Two sealed batteries stand one in front of the other in an outdoor steel box, held by a sheet strap that hooks over the front one. The hook is 50 mm wide and reaches 20 mm down the battery's face, with an inside bend radius of 1.5 mm. Between hook and battery there is a gap of 4 mm when each battery is 76 mm thick. Other makes may be 2 mm thicker or thinner apiece, so with two in line the gap can be anything from 0 to 8 mm.

Something must fill that gap so the batteries can't rattle, and be stuck to the hook before the strap goes on. It sees -30 to +45 °C and some damp. Quantity: 25 a year.

A gap that varies between 0 and 8 mm calls for something soft. Closed-cell foam takes up no water and can be cut from sheet by laser, with no tool to pay for.

One thickness can't serve every make: at a gap of 8 mm a 6 mm pad would end 2 mm short of the battery, and with no gap the hook wouldn't go on over it. So I ask the strap's designer to make the strap 2 mm longer from back to front, with the hook's inner face 162 mm from the box's back instead of 160; the lid has 3 mm of room there. The gap is then 2 to 10 mm, and 6 mm with 76 mm batteries.

I build the pad up from 3 mm self-adhesive sheet to one and a half times the gap measured on the batteries bought, rounded up to a whole layer: 3 mm of foam for a gap of 2 mm, 9 mm for 6 mm, 15 mm for 10 mm. It is then squeezed by a third at least, and by two thirds at most. The model below is the pad for 76 mm batteries: three layers, 9 mm in all, drawn as one.

The pad is as wide as the hook, 50 mm, and 16 mm high. That leaves 4 mm free at the bend, so it lies flat on the hook and stays clear of the radius. The corners are rounded to 5 mm so that they don't peel.

The part in FreeCAD (millimetres):

```python
"""Strap pad."""

import FreeCAD as App
import Part
from FreeCAD import Vector

FOAM_SHEET_T, FOAM_LAYERS = 3, 3        # for a 6 mm gap; in all 1.5 times the gap measured, rounded up to a whole layer
STRAP_W = 50
STRAP_HOOK = 20


def pad(w, h, t):
    piece = Part.makeBox(w, h, t, Vector(-w / 2, -h / 2, 0))
    upright = [e for e in piece.Edges if abs(e.CenterOfMass.z - t / 2) < 1e-6]
    return piece.makeFillet(5, upright)


def make_strap_pad():
    """Foam in the strap's hook takes up the batteries' thickness."""
    return pad(STRAP_W, STRAP_HOOK - 4, FOAM_LAYERS * FOAM_SHEET_T)


result = make_strap_pad()
Part.show(result)
```
